- Lies between a rail cart's axle box and the steel plate above it, carries the wheel's load and softens rail joints.
- The box's foot is 230 x 50 mm. Datum: its centre.
- Two steel spacers, 27 mm across, pass through 90 mm either side of the datum along the foot. They take the bolts' clamp and limit the gap between the metal faces to 9.8 mm. The foot slides on them, so the gap closes further under load and the pad carries it.
- The pad must be slightly squeezed when bolted up and must not bind on the spacers.
- Load: 11.3 kN while rolling, 17.7 kN at worst while standing.
- Bearing grease and steel dust reach it; 0 to 40 °C.
- 160 a year.

Grease rules out natural rubber, so the pad is NBR. It is a flat shape, cut from 10 mm sheet with no mould.

It covers the whole foot, 230 x 50 mm, to keep the pressure low. Less the two holes, about 10,160 mm² remain. That gives 1.1 MPa while rolling and 1.7 MPa at worst.

The 10 mm sheet in a 9.8 mm gap is squeezed by 0.2 mm, so the box doesn't rattle when the cart is empty. Ordinary sheet won't assure that: it varies by half a millimetre or more either way, and a 9.5 mm pad would lie 0.3 mm loose. The sheet must be ordered ground to 10 ± 0.1 mm and measured before it is cut, which keeps the squeeze between 0.1 and 0.3 mm. The holes are 29 mm, which leaves 1 mm round each spacer for the rubber to bulge into. The corners have a 5 mm radius.

The model, in FreeCAD:

```python
"""Rubber pad."""

import FreeCAD as App
import Part
from FreeCAD import Vector

HOUSING_W = 50
FOOT_L = 230
FOOT_BOLT = 90
PAD_T = 10
SPACER_D = 27
SIDES = (1, -1)


def pierce(shape, holes):
    """Takes holes (x, y, diameter) out of the shape."""
    for x, y, d in holes:
        shape = shape.cut(Part.makeCylinder(d / 2, t + 2, Vector(x, y, -t / 2 - 1)))
    return shape


w = FOOT_L
h = HOUSING_W
t = PAD_T
holes = [(s * FOOT_BOLT, 0, SPACER_D + 2) for s in SIDES]
r = 5

pad = Part.makeBox(w, h, t, Vector(-w / 2, -h / 2, -t / 2))
corners = [e for e in pad.Edges if e.BoundBox.ZLength > t / 2]
pad = pad.makeFillet(r, corners)

result = pierce(pad, holes)
Part.show(result)
```
